Two parallel rails, 189 mm apart, carry the mounting plate of a robot arm on top of a cleanroom vehicle. Each rests on four 30 mm square stainless posts, at 90 and 298.5 mm either side of its middle, and takes M6 screws from above at 60 and 235 mm. The arm tilts the plate with up to 420 N m, and it weighs about 45 kg with its load. At both ends the vehicle's skin leans inward at 45°, starting 313.5 mm from the middle at the height of the posts' tops; a 4.76 mm plate has to fit between skin and rail. The yearly need is 240.

The tilting moment puts 420 / 0.189 = 2220 N on one rail, plus about 220 N of weight. If the two inner screws took it all, each would press with 1220 N, 30 mm from a post: 37 N m. A 30 mm tube with 3 mm walls and rounded corners keeps about 1600 mm³ at the screw holes and sees 23 MPa. Stiffness matters more here, and the 3 mm wall is a third stiffer than 2 mm.

Stainless 304 welds to the posts and can be polished, so no paint can chip in the cleanroom. The rail is sawn from stock.

Its ends are mitred at 45° to follow the skin. The length is 583.5 mm at mid-height, which leaves just the room for the end plates.

Screws through a hollow tube would crush it. Four 12.1 mm holes therefore go through both walls, for solid threaded bushes that are welded in and carry the clamping force.

CAD program (FreeCAD, mm):

```python
"""Head rail."""

import math
import FreeCAD as App
import Part
from FreeCAD import Vector

SKIN = 1.52
PLATE = 4.76
TUBE = 30
RAIL_WALL = 3
FRAME_BUSH = 12
BASE_Y = 315
FRAME_Y = BASE_Y - SKIN
SEAT_SCREWS_Y = (-235, -60, 60, 235)
TO_Y = App.Rotation(Vector(1, 0, 0), -90)


def holes(shape, d, depth, places):
    """A hole at each place, against its z. Tapped holes are drawn at the thread's diameter."""
    drill = Part.makeCylinder(d / 2, depth, Vector(0, 0, 0), Vector(0, 0, -1))
    return shape.cut([drill.transformed(place.toMatrix()) for place in places])


def rounded_bar(length, size, radius):
    """A square bar along x about its middle, with its long edges rounded."""
    bar = Part.makeBox(length, size, size, Vector(-length / 2, -size / 2, -size / 2))
    return bar.makeFillet(radius, [e for e in bar.Edges if e.BoundBox.XLength > length / 2])


def box_tube(length, mitre, wall):
    """A frame tube along x about its middle; mitred ends are longer on the side -y."""
    stock = length + 2 * TUBE
    tube = rounded_bar(stock, TUBE, wall + 1).cut(rounded_bar(stock, TUBE - 2 * wall, 1))
    low = length / 2 + TUBE * math.tan(math.radians(mitre))
    high = length / 2 - TUBE * math.tan(math.radians(mitre))
    outline = Part.makePolygon([
        Vector(-low, -TUBE, -TUBE),
        Vector(low, -TUBE, -TUBE),
        Vector(high, TUBE, -TUBE),
        Vector(-high, TUBE, -TUBE),
        Vector(-low, -TUBE, -TUBE),
    ])
    return tube.common(Part.Face(outline).extrude(Vector(0, 0, 2 * TUBE)))


HEAD_RAIL_L = 2 * (FRAME_Y - TUBE / 2 - PLATE * math.sqrt(2))


def make_head_rail():
    """Its side +y is the top."""
    rail = box_tube(HEAD_RAIL_L, 45, RAIL_WALL)
    rail = holes(rail, FRAME_BUSH + 0.1, TUBE, [App.Placement(Vector(y, TUBE / 2, 0), TO_Y) for y in SEAT_SCREWS_Y])
    return rail.removeSplitter()


result = make_head_rail()
Part.show(result)
```
